Dirt and spray must be kept out of a sliding plunger on a truck's brake pedal bracket. Heights are from the bracket's deck. A round collar, 59 mm across and 7 mm high with a rounded top edge, surrounds the plunger's guide, which is 26 mm across and 15 mm high. The plunger has a groove 19 mm in diameter and 3 mm wide, centred at 32 mm at rest, in its 24 mm head; it moves down 13 mm at every braking. Air underneath can escape through a 3 mm hole in the bracket. The cover should add next to no force and be fitted without tools. It meets ozone, salt water and some grease between -40 and +80 °C. Build rate: 40,000 a year.

A thin rubber dome that folds down with the plunger needs no clips and hardly any force. Chloroprene stands ozone, weather and a little grease. The boot is pressed over a core and stripped off it.

Both ends hold by stretch. The foot is a thick band, 6 mm high inside and moulded to 57.2 mm, which goes onto the 59 mm collar with 3% of stretch. The neck is moulded to 17.6 mm and grips the 19 mm groove with 8%. It is 3 mm high, so it fills the groove.

Between them the wall is about 1.7 mm thick. It rises almost straight from the foot, then turns through a wide radius into a slope up to the neck, and this shoulder is where it folds. With the plunger fully down, the neck's underside is at 17.5 mm, still 2.5 mm above the guide.

The model, in OpenSCAD:

```openscad
// Boot.

$fn = 96;

PIVOT_H = 47;
COLLAR_D = 59;
ROLLER = [39, -2];
ROLLER_D = 18;
PLUNGER_HEAD = 8;
NECK_D = 19;
NECK_W = 3;
PLUNGER_TOP = PIVOT_H + ROLLER[1] - ROLLER_D / 2;

function unit(v) = v / norm(v);

// The arc of radius r that rounds corner p between its neighbours a and b.
function arc(a, p, b, r) =
    let (
        u = unit(a - p),
        v = unit(b - p),
        half = acos(u * v) / 2,
        inward = unit(u + v),
        centre = p + inward * r / sin(half),
        middle = atan2(-inward[1], -inward[0]),
        sweep = (180 - 2 * half) * (cross(u, v) < 0 ? 1 : -1),
        steps = ceil($fn * abs(sweep) / 360)
    )
    [for (i = [0 : steps])
        let (t = middle + sweep * (i / steps - 0.5))
        centre + r * [cos(t), sin(t)]];

// A polygon; a third number rounds that corner.
module outline(points) {
    n = len(points);
    corners = [for (p = points) [p[0], p[1]]];
    polygon([
        for (i = [0 : n - 1])
            each len(points[i]) == 3
                ? arc(corners[(i + n - 1) % n], corners[i], corners[(i + 1) % n], points[i][2])
                : [corners[i]]
    ]);
}

// A solid about Z from [radius, height] corners.
module turned(points) {
    rotate_extrude() outline(points);
}

top = PLUNGER_TOP - (PLUNGER_HEAD - NECK_W) / 2;
// as moulded; the foot is stretched on by 3%, the neck by 8%
foot = COLLAR_D / 2 - 0.9;
neck = NECK_D / 2 - 0.7;

turned([
    [foot, 0], [32.5, 0], [32.5, 5, 2], [31.3, 7, 2], [30.5, 24, 12], [14, top, 3], [neck, top],
    [neck, top - NECK_W], [14, top - NECK_W], [15, top - 2.4], [28.8, 22.9, 10.3], [29.6, 8], [foot, 6]
]);
```
